The same small gear is wanted at two places in a toy's drive; in both it turns an acetal crown gear at right angles.

Place A, on a motor: plain 2 mm steel shaft, 9.5 mm long from the motor's face. The crown's axis is 14.5 mm from that face, and its teeth lie 7.3 to 8.4 mm from that axis. Up to 9,000 rpm; 3 mN m at stall.

Place B, on an upright 2 mm shaft, knurled: the shaft's end is 2.6 mm above the crown's axis. The crown's teeth lie 5.4 to 6.2 mm from that axis. A bearing sleeve begins 4.65 mm up from the shaft's end. About 760 rpm; 7 mN m in play and 23 mN m if the wheels are held.

Both crowns have module 0.5, 20 degree flanks, and their pitch plane 2.5 mm from this gear's axis. They have 30 teeth at A and 22 at B. These teeth are low and thin: they reach 0.25 mm past the pitch plane toward this gear, stand on a floor 0.8 mm behind it, and are 0.54 to 0.58 mm thick at it.

Greased, indoors. 400,000 a year in all.

With a pitch radius of 2.5 mm and module 0.5, ten teeth are given. So few would be badly undercut, so I shift the profile outward by 0.35 modules. That thickens the root and leaves 1.1 mm of plastic between tooth root and bore.

Acetal suits both places: it runs quietly on acetal with grease and is moulded to final size.

The length is 4.5 mm. At B it starts flush with the shaft's end and stays 0.15 mm under the sleeve, with the crown's teeth 2.8 to 3.6 mm up. At A, pushed flush with the end of the motor's shaft, it reaches from 5.0 to 9.5 mm, and the crown's teeth lie at 6.1 to 7.2 mm. One length therefore serves both, and the teeth run through from end to end, so it can be fitted either way round.

The bore is 1.95 mm, 0.05 mm tight on the shaft, with a lead-in at both ends so that the press does not shave it. No key or flat is needed, and the plain motor shaft can be used as bought.

The model, in CadQuery:

```python
"""Pinion."""

import math
import cadquery as cq

GRIP = 0.05
GEAR_PIN_D = 2


def polar(radius, degrees):
    return (radius * math.cos(math.radians(degrees)), radius * math.sin(math.radians(degrees)))


MODULE, SHIFT, BACKLASH, ADDENDUM = 0.5, 0.35, 0.12, 0.85
PINION_TEETH = 10
TIGHT_BORE = GEAR_PIN_D - GRIP
PINION_L = 4.5
LEAD_IN = 0.3


def gear_outline(teeth, shift=0.0, module=MODULE, thin=BACKLASH / 2):
    """Involute teeth of 20 degrees, the first on +x."""
    pressure, pitch = math.radians(20), module * teeth / 2
    base, tip, root = pitch * math.cos(pressure), pitch + module * (ADDENDUM + shift), pitch - module * (1.2 - shift)
    middle = (base + tip) / 2

    def half(r):
        roll = math.acos(base / max(r, base))
        return math.degrees((math.pi / 2 + 2 * shift * math.tan(pressure)) / teeth - thin / (2 * pitch) + math.tan(pressure) - pressure - math.tan(roll) + roll)

    def flank_point(k, side, r):
        return polar(r, 360 * k / teeth + side * half(r))

    gear = cq.Workplane("XY").moveTo(*flank_point(0, -1, root))
    for k in range(teeth):
        gear = (
            gear.lineTo(*flank_point(k, -1, base))
            .threePointArc(flank_point(k, -1, middle), flank_point(k, -1, tip))
            .lineTo(*flank_point(k, 1, tip))
            .threePointArc(flank_point(k, 1, middle), flank_point(k, 1, base))
            .lineTo(*flank_point(k, 1, root))
            .lineTo(*flank_point(k + 1, -1, root))
        )
    return gear.close()


def make_pinion():
    pinion = gear_outline(PINION_TEETH, SHIFT).extrude(PINION_L)
    pinion = pinion.faces(">Z").workplane(origin=(0, 0, PINION_L)).hole(TIGHT_BORE)
    # The chamfers at the mouths of the bore
    return pinion.faces("|Z").edges("%CIRCLE").filter(lambda e: e.IsClosed()).chamfer(LEAD_IN)


result = make_pinion()
```
